Each folding arm of our drone swings between two hub plates that are 30 mm apart. We need a piece that ties the plates together beside the arm and catches the arm if it swings past its flying position. A separate lock sets that position, so the piece must not touch a locked arm, but should catch a loose one within 1 mm.

Datum: the arm's pivot, x along the spread arm, y toward this piece. Both plates have M3 clearance holes at (11, 18.5) and (41, 18.5). The arm is a 25 mm carbon tube with a 1 mm wall, on the x axis. Its root socket reaches y = 15 as far as x = 32, and a collar begins at x = 47. In flight the collar pushes the upper plate up with 231 N at x = 53, while the pivot end pulls down with 203 N. Make 480 a year.

Two opposite forces 53 mm apart try to slide one plate over the other, so the piece should be a web that fills the 30 mm gap and runs along the arm. I mill it from 6061, 38 mm long and 6 thick. Its inner face is at y = 15.5, which clears the socket by 0.5.

Past the socket's end, the last 10 mm thickens inward to y = 12.9. The tube's side is at 12.5, so a locked arm has 0.4 mm of air. A loose one turns 0.5° about the pivot before it touches, so it lands not flat on the face but on its outer edge. Left sharp, that edge could bite into the carbon, so I round it to a 1 mm radius, and the tube touches where the curve begins, at x = 44. The block stops at x = 45, 2 mm short of the collar.

Both plates screw into it at both hole positions, with M3 threads 8 mm deep from each end. An 18 mm hole passes through the web between the screws.

The part in FreeCAD (millimetres):

```python
"""Stop block. Stops an arm just past its lock, and joins both plates as a shear web between the arm's pivot and its collar."""

import FreeCAD as App
import Part
from FreeCAD import Vector

TUBE_D = 25
PITCH = {2.5: 0.45, 3: 0.5, 5: 0.8}
HUB_GAP = 30
SPACER_THREAD = 8
BLOCK_X, BLOCK_Y, BLOCK_T, BLOCK_NOSE, BLOCK_SCREW_X, BLOCK_EYE = (7, 45), 18.5, 6, 10, (11, 41), (24, 18)  # stop block, from the pivot
BLOCK_GAP = 0.4  # overtravel: the lock screw's shank sets a spread arm, and the block only brings it near
BLOCK_FACE = TUBE_D / 2 + BLOCK_GAP
BLOCK_ROUND = 1  # on the nose's outer edge, where a loose arm's tube lands
FLIP = App.Rotation(Vector(1, 0, 0), 180)


def tap_drill_depth(d, thread):
    return thread + 2 * PITCH[d]


def blind_thread(d, thread):
    """What a blind tapped hole takes away, from z = 0 down."""
    r, deep = (d - PITCH[d]) / 2, tap_drill_depth(d, thread)
    down = Vector(0, 0, -1)
    hole = Part.makeCylinder(d / 2, thread, Vector(0, 0, 0), down)
    drill = Part.makeCylinder(r, deep - thread, Vector(0, 0, -thread), down)
    tip = Part.makeCone(r, 0, 0.6 * r, Vector(0, 0, -deep), down)
    return hole.fuse(drill).fuse(tip)


(start, end), back = BLOCK_X, BLOCK_Y + BLOCK_T / 2
web = Part.makeBox(end - start, BLOCK_T, HUB_GAP, Vector(start, back - BLOCK_T, -HUB_GAP / 2))
nose = Part.makeBox(BLOCK_NOSE, back - BLOCK_FACE, HUB_GAP, Vector(end - BLOCK_NOSE, BLOCK_FACE, -HUB_GAP / 2))
block = web.fuse(nose).removeSplitter()

outer_edge = [e for e in block.Edges if e.CenterOfMass.distanceToPoint(Vector(end, BLOCK_FACE, 0)) < 1e-4]
block = block.makeFillet(BLOCK_ROUND, outer_edge)

block = block.cut(Part.makeCylinder(BLOCK_EYE[1] / 2, 2 * back, Vector(BLOCK_EYE[0], 0, 0), Vector(0, 1, 0)))

for x in BLOCK_SCREW_X:
    for turn in (App.Rotation(), FLIP):
        place = App.Placement(Vector(x, BLOCK_Y, 0), turn) * App.Placement(Vector(0, 0, HUB_GAP / 2), App.Rotation())
        block = block.cut(blind_thread(3, SPACER_THREAD).transformed(place.toMatrix()))

result = block.removeSplitter()
Part.show(result)
```
